Inside a robot's hollow wrist, five leads rise through a turning hub. Below it they twist by up to 400° as two joints turn. Above it are plugs and tight bends that must not feel that twist.

- The hub's bore is 60 mm in diameter and 25 mm deep. At its lower end it meets the end of a tube with a 52 mm bore.
- The leads are 8, 10, 10, 10 and 11 mm in diameter, and all come up through the tube.
- Four of them must be held. Each brings up to about 0.15 N m of twist and 10 N of pull.
- The fifth, a 10 mm air hose, goes on through another joint and must stay free to turn and slide.
- Leads are already in place when this part is fitted, from above.
- Water spray, constant motion below.
- Yearly quantity: 150.

Friction can hold these leads without a clamp or screws in a narrow hub. The part is a disc of EPDM, water-jet cut from 20 mm sheet, 62 mm across for the 60 mm bore. It rests on the tube's end, which stands 4 mm inside the bore all round.

Five holes lie evenly on a radius of 16 mm, so every lead stays inside the tube's 52 mm. Four are 0.6 mm under their leads. At an assumed 0.3 MPa and a friction of 0.6, the 8 mm lead is held with 0.18 × π × 8 × 20 × 4 = 360 N mm, over twice the 0.15 N m asked, and with 90 N. The rim holds about 20 N m. The air hose gets a 13.5 mm hole. The press fit squeezes the disc by 2 / 62 = 3.2%, and a hole in rubber that is squeezed from all sides closes by about four times as much: 13%. An 11.5 mm hole would lose 1.5 mm, which is all the hose's play; the 13.5 mm hole closes to about 11.8 mm, and the hose runs free.

A slit from each hole to the rim lets the disc be laid round leads that are already in place. The press fit shuts the slits.

CAD program (CadQuery, mm):

```python
"""Hub grommet. It grips the leads in the tilt hub and keeps their twist off the wrist's plugs and tight bends; the hose that goes on through axis 6 slides in its hole."""

import cadquery as cq

GROMMET_T = 20
GROMMET_Z = 68
CABLE_GRIP = 0.6
LEAD_ROW = {1: 1, 2: -1, 3: 0, 4: 1, 5: 0, 6: -1}  # where each axis has its leads in the harness
POWER_LEADS = {axis: (*((13, -93) if axis <= 3 else (11, -77)), GROMMET_Z + 17 * row) for axis, row in LEAD_ROW.items()}
ENCODER_LEADS = {axis: (8, 97 if axis <= 3 else 85, GROMMET_Z + 12 * row) for axis, row in LEAD_ROW.items()}
TOOL_LEAD, AIR_LEADS = (10, 72, GROMMET_Z), [(10, 112, 48), (10, -112, 48)]
WRIST_LEADS, SLIDING_LEAD = [TOOL_LEAD[0], AIR_LEADS[0][0], ENCODER_LEADS[6][0], AIR_LEADS[1][0], POWER_LEADS[6][0]], 3
LEAD_PITCH = 360 / len(WRIST_LEADS)
GROMMET_RING = 16
LEAD_PLAY = 3.5  # the press fit takes up about half of it
GROMMET_PRESS = 2
TUBE_D = 60

grommet = cq.Workplane("XY").circle((TUBE_D + GROMMET_PRESS) / 2).extrude(GROMMET_T)
for k, d in enumerate(WRIST_LEADS):
    hole_d = d + LEAD_PLAY if k == SLIDING_LEAD else d - CABLE_GRIP
    hole = cq.Workplane("XY").moveTo(GROMMET_RING, 0).circle(hole_d / 2).extrude(GROMMET_T)
    slit = (
        cq.Workplane("XY")
        .box(TUBE_D - GROMMET_RING, 0.2, GROMMET_T, centered=(False, True, False))
        .translate((GROMMET_RING, 0, 0))
    )
    grommet = grommet.cut(hole.union(slit).rotate((0, 0, 0), (0, 0, 1), 180 - LEAD_PITCH * k))

result = grommet
```
